- Body of a 10x microscope eyepiece that users pull out and exchange.
- Datum: the shoulder that rests on the microscope, z = 0; the eye is at +z.
- Seat: standard 30 mm F8 bore, 22 mm deep, with a 35 mm rim. A small set screw presses on the barrel 2 mm below the shoulder.
- The image lies at z = -10 and must be framed there by a sharp round edge, 20 mm across.
- Field lens: 26.9 mm, rim from z = 5.5 to 8.5, bulging 1 mm downward inside 24.5 mm.
- Eye lens: 26.9 mm, rim from z = 15 to 20, with a loose spacer between the two.
- A threaded ring, 29 x 0.75 mm and 3 mm long, holds the lenses from above.
- A rubber eye rim with a 34.2 mm bore grips the top 4 mm.
- No glare inside.
- 6,000 a year.

Everything here shares one axis, so the barrel is one turned piece of 6061, anodised black inside and out against glare.

The field edge is turned as a floor in the barrel: a web 1 mm thick with a 20 mm hole, centred on z = -10. A separate ring would need its own seat and could slip out of focus. The 0.3 mm chamfer of the barrel's other edges would leave a land 0.4 mm long in the hole, so both its rims are chamfered by 0.5 mm and meet in a sharp 20 mm edge at z = -10.

The skirt is 29.98 mm across, a free fit in the F8 seat, and 20 mm long, so the shoulder lands before the end touches bottom. Its wall is 2.7 mm where the set screw presses, and 1.5 mm below the field edge.

The lenses drop into a 27 mm bore from the eye's end and rest on a ledge at z = 5.5. Below the ledge the bore is 24.5 mm, which carries the flat rim and clears the bulge. A 29.2 mm relief ends the retaining thread. Outside, a plain 35 mm cylinder matches the seat's rim and stretches the rubber by 0.8 mm.

CAD program (FreeCAD, mm):

```python
"""Eyepiece barrel."""

import FreeCAD as App
import Part
from FreeCAD import Vector

EYEPIECE_D = 30
EYEPIECE_L = 20
FIELD = 20
FIELD_DROP = 10


def turned(*outline, edge=0.3):
    """A body of revolution from (diameter, z) corners, listed anticlockwise; square outer edges are chamfered."""
    corners, points = [Vector(d / 2, 0, z) for d, z in outline], []
    for a, b, c in zip(corners[-1:] + corners, corners, corners[1:] + corners[:1]):
        u, v = b - a, c - b
        long_enough = min(u.Length, v.Length) > 2.5 * edge
        u.normalize()
        v.normalize()
        square = edge and b.x > 0 and long_enough and v.cross(u).y > 0.99
        points += [b - u * edge, b + v * edge] if square else [b]
    profile = Part.Face(Part.makePolygon(points + points[:1]))
    return profile.revolve(Vector(0, 0, 0), Vector(0, 0, 1), 360)


d, z, end = EYEPIECE_D - 0.02, -FIELD_DROP, -EYEPIECE_L

result = turned((27, end), (d, end), (d, 0), (35, 0), (35, 23), (29, 23), (29, 20), (29.2, 20), (29.2, 18.5), (27, 18.5), (27, 5.5), (24.5, 5.5), (24.5, z + 0.5),
                (FIELD + 1, z + 0.5), (FIELD, z), (FIELD + 1, z - 0.5), (27, z - 0.5))  # the field edge stays sharp: its flanks are too short for turned() to chamfer
Part.show(result)
```
